Two brush halves of a pool robot meet at a fixed support in the middle, and each needs an inner end that closes its hollow core and lets it turn on the support's pin. From the robot's middle plane, the support's face is at 2 mm and its acetal pin, 8 mm across at the root and slightly tapered, reaches to 14 mm; the core starts at 4.5 mm with a bore of 46.6 mm that narrows by 0.6 degrees a side, and a rubber sleeve round it, 58 mm across, starts at the same plane. The pin carries up to 10 N at 144 rpm, wetted by pool water with sand in it and never greased. We need 40,000 a year.

This piece is a plain bearing and a plug in one. It must be moulded in unfilled PBT, not in acetal like the pin: acetal runs in water without grease, but against itself it wears many times faster than against an unlike plastic, and bore and pin would wear each other away. PBT runs well on acetal and takes up hardly any water. The load is small: 10 N on an 8 mm pin over some 10 mm is about 0.13 N/mm². Moulding gives the bore, the spigot and the flange in one shot, parted at the flange.

The bore follows the pin's taper with nearly 0.2 mm of clearance all round, so that sand can wash through. A hub supports it to 13.5 mm, almost the pin's full length.

The spigot goes 9 mm into the core with a light press of 0.03 mm in radius, and its last millimetre is a lead-in. It needs no fastener, because the support stands 0.7 mm from the cap's face and keeps it from working out.

The flange is 55 mm across. It stops on the core's end and overlaps the sleeve by 2 mm, which keeps the rubber from creeping inward.

The model, in FreeCAD:

```python
"""Brush end cap. A light press in the core, where the support keeps it captive; it runs on the support's pin."""

import math
import FreeCAD as App
import Part
from FreeCAD import Vector

DRAFT = 0.6
SLOPE = math.tan(math.radians(DRAFT))
SLEEVE_FROM = 4.5
CORE_R = 25.5
CORE_WALL = 2.2
SUPPORT_T = 4
SUPPORT_PIN = 8


def turned(outline):
    """An outline (radius, height) turned about z."""
    points = [Vector(r, 0, z) for r, z in outline]
    profile = Part.Face(Part.makePolygon(points + points[:1]))
    return profile.revolve(Vector(0, 0, 0), Vector(0, 0, 1), 360)


face, seat, bore = SUPPORT_T / 2 + 0.7, CORE_R - CORE_WALL + 0.03, SUPPORT_PIN / 2 + 0.15
cap = turned([(bore + 0.5, face), (CORE_R + 2, face), (CORE_R + 2, SLEEVE_FROM), (seat, SLEEVE_FROM), (seat - 8 * SLOPE, SLEEVE_FROM + 8), (seat - 0.6, SLEEVE_FROM + 9), (seat - 2, SLEEVE_FROM + 9), (seat - 2.2, SLEEVE_FROM + 0.3),
              (bore + 2.3, SLEEVE_FROM + 0.3), (bore + 2.1, SLEEVE_FROM + 9), (bore - 11 * SLOPE, SLEEVE_FROM + 9), (bore, face + 0.5)])

result = cap
Part.show(result)
```
